This rod holds a rocker at a robot arm's elbow parallel to the turret, and so keeps the tool level. Its two pivots must be exactly as far apart as those of the upper arm: 140 mm.

Both ends attach in the same way. An M4 screw from outside clamps the inner ring of an F624 bearing (4 x 13 x 5, flange 15 x 1) against a boss. The two boss faces lie in one plane, on the same side of the rod, and the screw heads bear on the rings 5 mm further out. The eyes must not slide off outward.

Expect 10 N of pull or push. A 4 mm air hose is tied along the rod with a 2.5 mm cable tie. We build 300 arms a year, one rod in each.

What matters here is the 140 mm between centres. Both bearing seats stand upright in one flat print and are reamed to 12.97 mm from the same side.

The rod is PLA, 5 mm thick like the bearings. Since both bosses lie behind it, both flanges go in front, sunk 1 mm into the outer face, and hold the eyes from sliding outward. No recess faces the bed, so nothing needs support.

The bar is 10 mm wide and bevelled to 5 mm on the outer face. It is bent: 25 mm from the rocker's pivot it stands 11.3 mm off the straight line, and runs straight from there to the turret. The bend costs little: 10 N × 11.3 mm = 113 N mm on a section modulus of 61 mm³ is about 2 MPa. The long straight run leaves a flat back for the hose and its tie.

CAD program (build123d, mm):

```python
"""Rear rod."""

from math import atan2, cos, degrees, pi, radians, sin
from build123d import *

link = 140  # upper arm, forearm and all three rods, pivot to pivot
seat_d, flange_seat_d, lead_in = 12.97, 15.5, 0.4  # reamed seat of the 13 mm bearings; the press only takes out play, their flanges hold each link
bearing_w = 5
flange_t = 1
rod_t = bearing_w
rod_eye = 20.5
eye_bevel = 0.8
rod_w = 10
rod_bevel = 2.5
rod_knee = (25, 11.3)
NZ = (0, 0, -1)


def polar(r, angle):
    return r * cos(radians(angle)), r * sin(radians(angle))


def octagon(across, x=0, y=0, turn=0):
    """Corners of an octagon, counter-clockwise from the one just past +x."""
    corners = (polar(across / 2 / cos(pi / 8), turn + 22.5 + 45 * k) for k in range(8))
    return [(x + u, y + v) for u, v in corners]


def outline(corners, plane=Plane.XY):
    """A sketch of one polygon."""
    area = sum(a[0] * b[1] - b[0] * a[1] for a, b in zip(corners, [*corners[1:], corners[0]]))
    with BuildSketch(plane) as sketch:
        Polygon(*(corners if area > 0 else corners[::-1]), align=None)
    return sketch.sketch


def turned(corners):
    """A solid of revolution about z, from its (r, z) corners."""
    with BuildPart() as part:
        revolve(outline(corners, Plane.XZ), Axis.Z)
    return part.part


def bore(d, z0, z1, low=lead_in, high=lead_in):
    """The room of a bore along z, with a lead-in at each end."""
    corners = [(0, z0), (d / 2 + low, z0), (d / 2, z0 + low), (d / 2, z1 - high), (d / 2 + high, z1), (0, z1)]
    return turned(list(dict.fromkeys(corners)))


def rod(width, *knee, first_flange_under=False):
    """A bevelled bar through the knee, if it has one, with an octagonal bearing eye at each end.

    Each eye lies between its bearing's flange and the link that it is screwed to.
    """
    line = [(0, 0), *knee, (link, 0)]
    ways = [atan2(b[1] - a[1], b[0] - a[0]) for a, b in zip(line, line[1:])]
    mitres = [((a + b) / 2, 1 / cos((a - b) / 2)) for a, b in zip([ways[0], *ways], [*ways, ways[-1]])]

    def bar(half, z):
        left, right = ([(x - s * half * k * sin(a), y + s * half * k * cos(a)) for (x, y), (a, k) in zip(line, mitres)] for s in (1, -1))
        return outline(left + right[::-1], Plane.XY.offset(z))

    with BuildPart() as part:
        loft([bar(width / 2, 0), bar(width / 2, rod_t - rod_bevel), bar(width / 2 - rod_bevel, rod_t)], ruled=True)
        for x, angle in ((0, ways[0]), (link, ways[-1])):
            levels = ((rod_eye, 0), (rod_eye, rod_t - eye_bevel), (rod_eye - 2 * eye_bevel, rod_t))
            loft([outline(octagon(across, x, 0, degrees(angle)), Plane.XY.offset(z)) for across, z in levels], ruled=True)
        with Locations(Plane((0, 0, 0), z_dir=NZ) if first_flange_under else Plane.XY.offset(rod_t), (link, 0, rod_t)):
            add(bore(seat_d, -rod_t, -flange_t, low=0), mode=Mode.SUBTRACT)
            Hole(flange_seat_d / 2, flange_t)
    return part.part


def make_front_rod():
    return rod(rod_w, rod_knee)


with BuildPart() as part:
    mirror(make_front_rod(), Plane.XZ)

result = part.part
```
